- Joins a 6 kg camera head to the top of a robot's mast. The head is built on the bench and then set on the mast as one unit.
- Datum: mast's top face, on the pan axis. x forward, y sideways.
- Mast top: flat over 98 × 148 mm, with a 74 × 98 mm opening. M4 threads at x ±36, y ±61.5 run right through into the hollow mast. An O-ring lies in the mast's face on a 88 × 108 mm line and needs a flat, unbroken face over it.
- Head's foot: flange 94 × 110 mm, M6 threads from below on a 70 mm square. Under it hangs a round flange, 68 mm across and 5 mm thick, with a slip ring below.
- Jolts of 30 m/s² act about 100 mm up: 18 N m.
- Outdoors, IP55; 100 a year.

The two screw patterns can't be reached from the same side. The head's M6 screws come from below and must be in before the head reaches the mast; the mast's M4 screws come from above, beside the foot. A separate plate takes both.

I mill it from 6061 plate in two set-ups. The middle is 94 × 110 mm and 10 mm thick, to match the foot. A 96 × 136 mm flange, 5 mm thick, reaches out under it for the M4 screws.

All heads are countersunk. The M6 heads must lie flush, since they sit over the mast's face. Their sinks end about 1.3 mm inside the O-ring's groove, so the ring encloses them, while the M4 holes stay outside it. The ring seals only the joint with the mast. Flange sealant goes between plate and foot, where water could else reach the bore. Thread sealant goes on the M4 screws, since their threads open into the mast and water can reach them past the heads and from the plate's edge, outside the ring.

A 68.4 mm bore clears the round flange by 0.2 mm a side and so centres the plate. For 18 N m, the two M4 screws on the lifting side share 18/0.084 = 214 N, which is little.

CAD program (build123d, mm):

```python
"""Adapter."""

from build123d import *

CLEAR = {3: 3.4, 4: 4.5, 5: 5.5, 6: 6.6}
SUNK_HEAD = 2.24  # ISO 10642 head, in diameters
LEAD_IN = 0.5
ADAPTER, ADAPTER_H, ADAPTER_STEP, ADAPTER_SCREWS = (96, 136), 10, 5, (72, 123)
FOOT_FLANGE = (94, 110, 10)
FOOT_SCREWS = 70
POST_FLANGE_D = 68
BELOW = (Align.CENTER, Align.CENTER, Align.MAX)
Z = Vector(0, 0, 1)


def on(point, normal, x=None):
    """A place on a face; its z points out of the face."""
    return Plane(point, x_dir=x, z_dir=normal).location


def grid(a, b):
    return [(x * a / 2, y * b / 2) for x in (-1, 1) for y in (-1, 1)]


def slab(length, width, r, plane=Plane.XY):
    with BuildSketch(plane) as sketch:
        RectangleRounded(length, width, r)
    return sketch.sketch


def bore(d, depth):
    Cylinder(d / 2, depth, align=BELOW, mode=Mode.SUBTRACT)


def bevel(d, size=LEAD_IN):
    """A 45 degree mouth on a hole."""
    Cone(d / 2, d / 2 + size, size, align=BELOW, mode=Mode.SUBTRACT)


def sunk(m, depth):
    """A clearance hole for a countersunk screw."""
    bore(CLEAR[m], depth)
    bevel(CLEAR[m], (SUNK_HEAD * m - CLEAR[m]) / 2)


with BuildPart() as adapter:
    extrude(slab(*ADAPTER, 3), ADAPTER_STEP)
    extrude(slab(*FOOT_FLANGE[:2], 5), ADAPTER_H)
    with Locations((0, 0, ADAPTER_H)):
        bore(POST_FLANGE_D + 0.4, ADAPTER_H)  # centres on the post's flange
    with Locations(*[on((x, y, 0), -Z) for x, y in grid(FOOT_SCREWS, FOOT_SCREWS)]):
        sunk(6, ADAPTER_H)
    with Locations(*[(x, y, ADAPTER_STEP) for x, y in grid(*ADAPTER_SCREWS)]):
        sunk(4, ADAPTER_STEP)

result = adapter.part
```
